Belt, vacuum seal and liquid trap of a benchtop spin coater are serviced through its right side. This cover closes that side and is the belt's fixed guard.

Heights and widths are from the opening's centre.
- The opening is 500 × 190 mm. Below it, a bay 170 mm wide reaches down to −117 mm.
- The cabinet's side has M4 threads at x ±110 and ±230 mm, y ±102 mm. It is flat down to −124 mm, where a bend starts.
- The trap's translucent end stands 55 mm behind the cabinet's face, on the centre line. Its liquid lies between −114 and −107 mm, and the operator must see the level with the cover on.
- A clear pane, 118 × 64 × 2 mm, goes on the outside. Its four 4.5 mm holes are 104 × 50 mm apart.
- Solvents splash the outside.
- Sixty machines a year, one cover each.

As the belt's guard, the cover has to need a tool. It is held by eight M4 screws in 4.5 mm holes. It is a flat blank of 1.5 mm 304, laser-cut and brushed.

It measures 528 × 233 mm and laps the main opening by 14 mm. Below the bay only 7 mm is left before the cabinet's bend, so the lap ends there and the cover still lies flat.

The window is 90 × 36 mm, centred 86 mm below the opening's centre. It can hardly go lower: the pane's lower nuts, pressed into the cover, already end 2 mm above the bay's edge and would strike the cabinet's sheet. The liquid therefore lies below the window's lower edge. Looking down by about 10° is enough to see the trough's floor, as it is 10 mm lower and 55 mm further in. Beyond about 35° the window's upper edge hides the level, so the operator has to stoop or step back.

The part in CadQuery (millimetres):

```python
"""Side cover."""

import cadquery as cq

SHEET = 1.5
SERVICE_LAP = 14
ACCESS_Z, ACCESS_W, ACCESS_H = 150, 500, 190  # opening in the right side, for belt, seal, trap, motor, lid lock, board, supply, servo drive, console and gas spring
ACCESS_ROW = (-230, -110, 110, 230)
BAY_Z = 33
BAY_LAP = 7
SIGHT_Z, SIGHT_W, SIGHT_H = 64, 90, 36  # window in the side cover, to watch trap and belt
CLEAR = {3: 3.4, 4: 4.5, 5: 5.5, 6: 6.6, 8: 9, 10: 11}
CLINCH = {4: (7.9, 2, 5.4), 5: (8.7, 2, 6.4), 6: (11, 4, 8.7)}  # body, its height, shank

ACCESS_SCREWS = [(x, side * (ACCESS_H + SERVICE_LAP) / 2) for side in (-1, 1) for x in ACCESS_ROW]

top = ACCESS_H / 2 + SERVICE_LAP
height = ACCESS_Z + top - BAY_Z + BAY_LAP
sight_y = SIGHT_Z - ACCESS_Z

window = (
    cq.Workplane("XY", origin=(0, sight_y, 0))
    .rect(SIGHT_W, SIGHT_H)
    .extrude(SHEET)
    .edges("|Z")
    .fillet(8)
)

cover = (
    cq.Workplane("XY")
    .center(0, top - height / 2)
    .rect(ACCESS_W + 2 * SERVICE_LAP, height)
    .extrude(SHEET)
    .edges("|Z")
    .fillet(6)
    .cut(window)
    .faces(">Z")
    .workplane(origin=(0, 0, SHEET))
    .pushPoints(ACCESS_SCREWS)
    .hole(CLEAR[4])
    .faces(">Z")
    .workplane(origin=(0, sight_y, SHEET))
    .rarray(SIGHT_W + SERVICE_LAP, SIGHT_H + SERVICE_LAP, 2, 2)
    .hole(CLINCH[4][2])
)

result = cover
```
